This cover closes the rod end of an air cylinder and bolts to the machine. Datum: mounting face z = 0, z toward the barrel; sizes in mm.

- Barrel: bore 63, end at z = 31; O-ring 60 × 1.5. Piston stops at z = 37.5.
- Bracket: pilot hole 40. M10 tie rods on a 64 square; nuts 8 high, washers 20 × 2, thin-walled socket 22 outside, all nuts below the face.
- Rod 20, spanner flats ending at z = −15.1; bush 26 × 15; seal groove 28 × 6, mouth 23.
- Cushion sleeve 30, reaching z = 10.5; seal groove 40 × 7 from z = 28.5.
- R 3/8 fitting on top, 11.4 deep.
- Upright needle: seat 3, M6 × 0.75, body 7.85 for a bore of 8, collar 9.8. Above seat: thread 4.2 to 11.7, O-ring 15.2, snap ring 24.3 (wire 0.8).
- Proof 1.5 MPa; 5 kN per nut.
- Room 95 square; 10,000 a year.

An air-tight port thread, a bearing seat and a flat mounting face all meet in one piece. I cast it in A356 in a gravity die, because the metal round the port is thick, and machine only the working faces.

The body is 85 mm square. Notches 11 mm deep put each nut 1 mm below the face. Three pockets 26.5 mm deep leave a 4.5 mm floor behind the barrel seat. The pocket under the port stops at 5 mm, which keeps 3.7 mm over its thread.

A boss of 40 mm nominal, 15 mm high, is to be toleranced to slide into the bracket's pilot hole, and holds the rod seal and the start of the bush. With the rod drawn in, it ends 0.1 mm behind the rod's flats. The stroke may come out 0.5 mm longer, which brings the ramped end of the flats 0.4 mm under the wiper. The ramp is only 0.15 mm deep there and the lip presses 0.3 mm, so it still touches.

The port is 8 mm off centre and the needle 13 mm to the other side. That leaves about 8 mm between them, and both drillings still meet the 34 mm cushion pocket. A 2.5 mm bleed hole joins the barrel to the needle's chamber.

The model, in CadQuery:

```python
"""Front cover."""

import math
import cadquery as cq

BORE = 63
COVER_SQUARE = 85
COVER_T = 31
COVER_CORNER = 10
COVER_DRAFT = 1
EDGE_BREAK = 0.5
TIE_PITCH = 64  # mounting square of the 63 mm bore's feet, flanges and clevises
TIE_HOLE = 10.5
TIE_CORE_D, TIE_CORE_Z = 13, 27  # from the notch down to this depth the hole is cored wider, which thins the corner
NOTCH_R = 11.5
NOTCH_DEPTH = 11
NOTCH_FILLET = 0.8  # clears the washer
NOTCH_RIM = 5
TOP_NOTCH_RIM = 7  # beside the pocket under the port
POCKET_SQUARE = 74
POCKET_CORNER = 2.5
POCKET_DEPTH = 26.5  # leaves a floor of 4.5 under the barrel
TOP_POCKET_DEPTH = 5  # leaves a wall round the port
SHALLOW_DRAFT = 3
CORE_DRAFT = 2
RIB_W = 8
HUB_D = 43
CAST_FILLET = 1.5
BOSS_D = 40  # pilot for a foot or flange
BOSS_H = 15
SPIGOT_D = BORE - 0.08
SPIGOT_H = 6.5
SPIGOT_Z = COVER_T + SPIGOT_H
GASKET_Z = COVER_T + 4.3  # past the barrel's lead-in
CUSHION_BORE = 34
CUSHION_GROOVE_D = 40
CUSHION_GROOVE_W = 7
CUSHION_GROOVE_Z = SPIGOT_Z - 2 - CUSHION_GROOVE_W
GLAND_BORE = 23
GLAND_GROOVE_D = 28
GLAND_GROOVE_W = 6
GLAND_GROOVE_Z = 2 - BOSS_H
BUSH_D = 26  # H7 seat for an ISO 2795 bush
BUSH_L = 15
BUSH_Z = GLAND_GROOVE_Z + GLAND_GROOVE_W + 1.5
FRONT_FLOOR = BUSH_Z + BUSH_L
CORD_GROOVE_W = 2
CORD_ROOM = 1.2  # 20 % squeeze
PORT_D = 16.662
PORT_PITCH = 25.4 / 19
PORT_OFFSET = 8
PORT_Z = 17
PORT_TAP_DRILL = 15
PORT_THREAD_H = 30  # 12.2 of full thread, where the longest R 3/8 fitting goes in 11.4
PORT_TAP_H = PORT_THREAD_H - 2.5 * PORT_PITCH  # the end of the tap's lead
PORT_FLOOR_H = 24.5
PASSAGE_D = 10
PASSAGE_END_H = 6
NEEDLE_OFFSET = 13
NEEDLE_Z = 20
WELL_D = 10
WELL_FLOOR_H = 36
SNAP_WIRE = 0.8  # DIN 7993 B10
SNAP_GROOVE_W = 1  # square where the standard has it half round
SNAP_H = 40.8
NEEDLE_BORE = 8
NEEDLE_BORE_FLOOR_H = 29
NEEDLE_THREAD = 6
NEEDLE_PITCH = 0.75
NEEDLE_THREAD_H = 19.5
SEAT_D = 3
SEAT_H = 16.5
SEAT_END_H = 6
BLEED_D = 2.5
BLEED_OFFSET, BLEED_H = 14, 18
AXIS_H = COVER_SQUARE / 2
FRONT = -1


def turned(outline, plane="XZ", origin=(0, 0, 0)):
    """Revolves an outline of (diameter, height) about the plane's upright."""
    points = [(d / 2, z) for d, z in outline]
    return cq.Workplane(plane, origin=origin).polyline(points).close().revolve(360, (0, 0, 0), (0, 1, 0))


def top_at(z):
    """Height of a cover's drafted top face above the axis."""
    return AXIS_H - (COVER_T - z) * math.tan(math.radians(COVER_DRAFT))


def pocket_outline(rim):
    """A pocket between rim, ribs and hub, drawn at the top, with that much rim round the notches."""
    tie, top, r, hub_r = TIE_PITCH / 2, POCKET_SQUARE / 2, NOTCH_R + rim, HUB_D / 2
    # Where the rib's edge meets the rim of the notch and the hub
    rim_angle = math.radians(225) - math.asin(RIB_W / 2 / r)
    hub_angle = math.radians(45) + math.asin(RIB_W / 2 / hub_r)
    mid_angle = (math.pi + rim_angle) / 2
    rim_x, rim_y = tie + r * math.cos(rim_angle), tie + r * math.sin(rim_angle)
    mid_x, mid_y = tie + r * math.cos(mid_angle), tie + r * math.sin(mid_angle)
    hub_x, hub_y = hub_r * math.cos(hub_angle), hub_r * math.sin(hub_angle)
    wire = (
        cq.Workplane("XY")
        .moveTo(tie - r, top)
        .lineTo(r - tie, top)
        .lineTo(r - tie, tie)
        .threePointArc((-mid_x, mid_y), (-rim_x, rim_y))
        .lineTo(-hub_x, hub_y)
        .threePointArc((0, hub_r), (hub_x, hub_y))
        .lineTo(rim_x, rim_y)
        .threePointArc((mid_x, mid_y), (tie - r, tie))
        .close()
        .val()
    )
    face = cq.Face.makeFromWires(wire)
    corners = [v for v in face.Vertices() if abs(v.Y - tie) > 0.01]
    return cq.Workplane(obj=face.fillet2D(POCKET_CORNER, corners))


def cored(outline, depth, angle, radius=CAST_FILLET):
    """The room that a drafted core with a rounded tip leaves in the outer face."""
    return outline.extrude(depth, taper=angle).faces(">Z").edges().fillet(radius)


def rounded_square(size, radius):
    return cq.Sketch().rect(size, size).vertices().fillet(radius)


def cover_block():
    """The body: a drafted square with open notches for the tie nuts, cored corners, and deep pockets between ribs;
    the one under the port is shallow."""
    quadrants = [(1, 1), (-1, 1), (-1, -1), (1, -1)]
    block = (
        cq.Workplane("XY", origin=(0, 0, COVER_T))
        .placeSketch(rounded_square(COVER_SQUARE, COVER_CORNER))
        .extrude(-COVER_T, taper=COVER_DRAFT)
    )
    notch = cored(
        cq.Workplane("XY").placeSketch(rounded_square(TIE_PITCH + 2 * NOTCH_R, NOTCH_R)),
        NOTCH_DEPTH, CORE_DRAFT, NOTCH_FILLET,
    )
    for x, y in quadrants:
        block = block.cut(notch.translate((x * TIE_PITCH, y * TIE_PITCH, 0)))
    block = block.faces("<Z").edges().chamfer(EDGE_BREAK)

    tie_core = cored(cq.Workplane("XY").circle(TIE_CORE_D / 2), TIE_CORE_Z - NOTCH_DEPTH, CORE_DRAFT)
    for x, y in quadrants:
        block = block.cut(tie_core.translate((x * TIE_PITCH / 2, y * TIE_PITCH / 2, NOTCH_DEPTH)))

    block = block.cut(cored(pocket_outline(TOP_NOTCH_RIM), TOP_POCKET_DEPTH, SHALLOW_DRAFT))
    pocket = cored(pocket_outline(NOTCH_RIM), POCKET_DEPTH, CORE_DRAFT)
    for angle in (90, 180, 270):
        block = block.cut(pocket.rotate((0, 0, 0), (0, 0, 1), angle))
    return block


def cover(side, bore, boss):
    """A cover with its spigot, its bore, and the port on that side with the needle opposite."""
    gasket_d, gasket_w = BORE - 2 * CORD_ROOM, CORD_GROOVE_W / 2
    groove_top = CUSHION_GROOVE_Z + CUSHION_GROOVE_W
    port_top, well_top = top_at(PORT_Z), top_at(NEEDLE_Z)
    snap_d, tap_drill = WELL_D + SNAP_WIRE, NEEDLE_THREAD - NEEDLE_PITCH

    # Spigot with the barrel gasket's groove
    spigot = turned([
        (0, COVER_T), (SPIGOT_D, COVER_T), (SPIGOT_D, GASKET_Z - gasket_w), (gasket_d, GASKET_Z - gasket_w),
        (gasket_d, GASKET_Z + gasket_w), (SPIGOT_D, GASKET_Z + gasket_w), (SPIGOT_D, SPIGOT_Z - EDGE_BREAK),
        (SPIGOT_D - 2 * EDGE_BREAK, SPIGOT_Z), (0, SPIGOT_Z),
    ])
    # Cushion pocket with its seal's groove
    cushion = turned([
        *bore, (CUSHION_BORE, CUSHION_GROOVE_Z), (CUSHION_GROOVE_D, CUSHION_GROOVE_Z), (CUSHION_GROOVE_D, groove_top),
        (CUSHION_BORE, groove_top), (CUSHION_BORE, SPIGOT_Z - EDGE_BREAK), (CUSHION_BORE + 2 * EDGE_BREAK, SPIGOT_Z),
        (0, SPIGOT_Z),
    ])
    part = (
        cover_block()
        .union(turned(boss))
        .union(spigot)
        .cut(cushion)
        .copyWorkplane(cq.Workplane("XY", origin=(0, 0, COVER_T)))
        .rarray(TIE_PITCH, TIE_PITCH, 2, 2)
        .cskHole(TIE_HOLE, TIE_HOLE + 2 * EDGE_BREAK, 90, depth=COVER_T)
    )
    # Port: countersink, thread, tap drill, and the passage into the cushion pocket
    port = turned([
        (0, port_top + 1), (PORT_D + 2 + EDGE_BREAK, port_top + 1), (PORT_D, port_top - EDGE_BREAK / 2), (PORT_D, PORT_TAP_H),
        (PORT_TAP_DRILL, PORT_TAP_H), (PORT_TAP_DRILL, PORT_FLOOR_H), (PASSAGE_D, PORT_FLOOR_H), (PASSAGE_D, PASSAGE_END_H),
        (0, PASSAGE_END_H),
    ], "XY", (side * PORT_OFFSET, 0, PORT_Z))
    # Needle hole: well with the snap ring's groove, sealing bore, thread, chamber, and the seat's drilling
    needle = turned([
        (0, well_top + 1), (WELL_D + 2 + EDGE_BREAK, well_top + 1), (WELL_D, well_top - EDGE_BREAK / 2),
        (WELL_D, SNAP_H + SNAP_GROOVE_W / 2), (snap_d, SNAP_H + SNAP_GROOVE_W / 2), (snap_d, SNAP_H - SNAP_GROOVE_W / 2),
        (WELL_D, SNAP_H - SNAP_GROOVE_W / 2), (WELL_D, WELL_FLOOR_H), (NEEDLE_BORE + EDGE_BREAK, WELL_FLOOR_H),
        (NEEDLE_BORE, WELL_FLOOR_H - EDGE_BREAK / 2 / math.tan(math.radians(30))), (NEEDLE_BORE, NEEDLE_BORE_FLOOR_H),
        (NEEDLE_THREAD, NEEDLE_BORE_FLOOR_H), (NEEDLE_THREAD, NEEDLE_THREAD_H), (tap_drill, NEEDLE_THREAD_H), (tap_drill, SEAT_H),
        (SEAT_D, SEAT_H), (SEAT_D, SEAT_END_H), (0, SEAT_END_H),
    ], "XY", (-side * NEEDLE_OFFSET, 0, NEEDLE_Z))
    # Bleed drilling from the barrel into the needle's chamber
    bleed = (
        cq.Workplane("XY", origin=(-side * BLEED_OFFSET, BLEED_H, NEEDLE_Z))
        .circle(BLEED_D / 2)
        .extrude(SPIGOT_Z - NEEDLE_Z)
    )
    return part.cut(port).cut(needle).cut(bleed)


groove_top = GLAND_GROOVE_Z + GLAND_GROOVE_W
boss = [(0, -BOSS_H), (BOSS_D - 2 * EDGE_BREAK, -BOSS_H), (BOSS_D, EDGE_BREAK - BOSS_H), (BOSS_D, 0), (0, 0)]
bore = [(0, -BOSS_H), (GLAND_BORE + 2 * EDGE_BREAK, -BOSS_H), (GLAND_BORE, EDGE_BREAK - BOSS_H), (GLAND_BORE, GLAND_GROOVE_Z),
        (GLAND_GROOVE_D, GLAND_GROOVE_Z), (GLAND_GROOVE_D, groove_top), (GLAND_BORE, groove_top), (GLAND_BORE, BUSH_Z), (BUSH_D, BUSH_Z),
        (BUSH_D, FRONT_FLOOR - EDGE_BREAK), (BUSH_D + 2 * EDGE_BREAK, FRONT_FLOOR), (CUSHION_BORE, FRONT_FLOOR)]

result = cover(FRONT, bore, boss)
```
